In a model servo, this gear takes drive low down and passes it on higher up, around an obstacle. Heights are from its lower face. It turns on a fixed 1.2 mm steel pin that emerges from a 3.6 mm boss at 5.5 mm; below that, up to 1.7 mm, stands a fixed hood 6.5 mm across. An 11-tooth pinion (module 0.3, 20°, shift 0.55) drives it from 9.4 mm away, between −0.3 and 2.4 mm. On that same neighbouring axis it drives a 32-tooth wheel (module 0.45, 25°) from 7.7 to 11.2 mm, and between 2.4 and 7.7 mm another pinion there comes within 5.6 mm of this gear's axis. A fixed boss limits it at 11.35 mm. It delivers 0.09 N m at stall, greased. We need 50,000 a year.

The pin exists only above 5.5 mm, while the drive arrives below 2.4 mm. So the gear is a bell: a 51-tooth wheel at its rim, a crown resting on the pin's boss, and a 10-tooth pinion on top.

The bell's 7.4 mm bore clears the hood by more than 0.4 mm. Its outside is 9.8 mm, which leaves a 1.2 mm wall and about 0.7 mm to the neighbouring pinion.

Two sets of teeth in one piece call for moulding, here in PA6-GF30. Both sets form in the same half of the tool, so they stay true to each other. The bore is then reamed 0.02 mm over the pin. It bears over 5.1 mm, through crown and pinion, which steadies the overhung wheel.

The upper teeth carry 0.09 N m / 2.24 mm = 40 N. With form and notch factors I estimate 90 MPa at their roots, close to what damp nylon bears, so they have full root fillets and a 25° pressure angle.

The part in CadQuery (millimetres):

```python
"""Second gear."""

import math
import cadquery as cq


class Mesh:
    def __init__(self, module, pinion, wheel, distance, pressure_angle, shift, addenda, dedendum):
        self.module, self.pinion, self.wheel, self.distance = module, pinion, wheel, distance
        self.pressure_angle, self.addenda = pressure_angle, addenda
        self.shift, self.dedendum = shift, dedendum  # the pinion's; the wheel's shift follows from the distance


SHORT_DRAFT = 1  # on short walls, ribs and bosses
LEAD_IN = 0.3
ROOT_R = 0.35  # in inside corners
GEAR_PLAY = 0.02  # of a gear's reamed bore on its pin
MESH_2 = Mesh(0.3, 11, 51, 9.4, 20, 0.55, (0.85, 1), 1.35)  # first to second gear
MESH_3 = Mesh(0.45, 10, 32, MESH_2.distance, 25, 0.25, (0.9, 0.9), 1.2)  # second to third gear
BACKLASH = 0.06  # in each mesh, half from either gear: room for the moulded centres and the run-out
WHEEL_DEDENDUM, TOOTH_ROOT_R = 1.2, 0.38  # in modules
END_PIN_D = 1.2
SECOND_FACE = 2.1
SECOND_H = 11.2
BELL_D, BELL_BORE, BELL_DEPTH, BELL_ROOF = 9.8, 7.4, 5.5, 1.9


def involute(angle):
    return math.tan(angle) - angle


def wheel_shift(mesh):
    alpha, teeth = math.radians(mesh.pressure_angle), mesh.pinion + mesh.wheel
    working = math.acos(mesh.module * teeth / 2 * math.cos(alpha) / mesh.distance)
    return (involute(working) - involute(alpha)) * teeth / 2 / math.tan(alpha) - mesh.shift


def polar(radius, angle):
    return radius * math.cos(math.radians(angle)), radius * math.sin(math.radians(angle))


def level(z):
    return cq.Workplane("XY", origin=(0, 0, z))


def gear_sketch(mesh, teeth, shift, addendum, dedendum, first, z):
    """Involute spur teeth with full root fillets at height z, with one tooth centred on the angle first."""
    module, alpha = mesh.module, math.radians(mesh.pressure_angle)
    pitch_r, fillet_r = module * teeth / 2, module * TOOTH_ROOT_R
    base_r = pitch_r * math.cos(alpha)
    tip_r, root_r = pitch_r + module * (addendum + shift), pitch_r - module * (dedendum - shift)

    def half(r):
        on_pitch = (math.pi / 2 + 2 * shift * math.tan(alpha) - BACKLASH / 2 / module) / teeth
        return math.degrees(on_pitch + involute(alpha) - involute(math.acos(min(1, base_r / r))))

    centre_r = root_r + fillet_r
    radial = centre_r < math.hypot(base_r, fillet_r)  # the fillet ends under the base circle, where the flank is radial
    if radial:
        foot_r, root_angle = math.sqrt(centre_r**2 - fillet_r**2), half(base_r) + math.degrees(math.asin(fillet_r / centre_r))
    else:
        foot_r, root_angle = math.hypot(base_r, math.sqrt(centre_r**2 - base_r**2) - fillet_r), half(centre_r) + math.degrees(fillet_r / base_r)
    start_r = max(foot_r, base_r)
    flank = [start_r + (tip_r - start_r) * f for f in (0, 0.1, 0.3, 0.6, 1)]

    gear = level(z).moveTo(*polar(root_r, first - root_angle))
    for k in range(teeth):
        middle = first + k * 360 / teeth
        gear = gear.radiusArc(polar(foot_r, middle - half(foot_r)), fillet_r)
        if radial:
            gear = gear.lineTo(*polar(base_r, middle - half(base_r)))
        gear = (
            gear.spline([polar(r, middle - half(r)) for r in flank[1:]], includeCurrent=True)
            .threePointArc(polar(tip_r, middle), polar(tip_r, middle + half(tip_r)))
            .spline([polar(r, middle + half(r)) for r in flank[-2::-1]], includeCurrent=True)
        )
        if radial:
            gear = gear.lineTo(*polar(foot_r, middle + half(base_r)))
        gear = gear.radiusArc(polar(root_r, middle + root_angle), fillet_r).threePointArc(
            polar(root_r, middle + 180 / teeth), polar(root_r, middle + 360 / teeth - root_angle)
        )
    return gear.close()


def pinion_sketch(mesh, toward, z):
    """A tooth points toward the wheel that it drives."""
    return gear_sketch(mesh, mesh.pinion, mesh.shift, mesh.addenda[0], mesh.dedendum, toward, z)


def wheel_sketch(mesh, toward, z):
    """A gap points toward the pinion that drives it."""
    return gear_sketch(mesh, mesh.wheel, wheel_shift(mesh), mesh.addenda[1], WHEEL_DEDENDUM, toward + 180 / mesh.wheel, z)


def rims(part, radius):
    """The circular edges of that radius."""
    return part.edges("%CIRCLE").filter(lambda e: abs(e.radius() - radius) < 0.005)


crown = BELL_DEPTH + BELL_ROOF
bell = (
    level(SECOND_FACE)
    .circle(BELL_D / 2)
    .extrude(crown - SECOND_FACE, taper=2 * SHORT_DRAFT)
    .faces(">Z")
    .edges()
    .fillet(0.8)
)
gear = wheel_sketch(MESH_2, 90, 0).extrude(SECOND_FACE).union(bell)
gear = rims(gear, BELL_D / 2).fillet(ROOT_R)
gear = gear.union(pinion_sketch(MESH_3, 90, crown).extrude(SECOND_H - crown))

hollow = (
    level(0)
    .circle(BELL_BORE / 2)
    .extrude(BELL_DEPTH, taper=2 * SHORT_DRAFT)
    .faces(">Z")
    .edges()
    .fillet(ROOT_R)
)
gear = gear.cut(hollow)  # the bell covers the hood
bore_r = (END_PIN_D + GEAR_PLAY) / 2
gear = gear.cut(level(0).circle(bore_r).extrude(SECOND_H))
gear = rims(gear, bore_r).chamfer(LEAD_IN)

result = gear
```
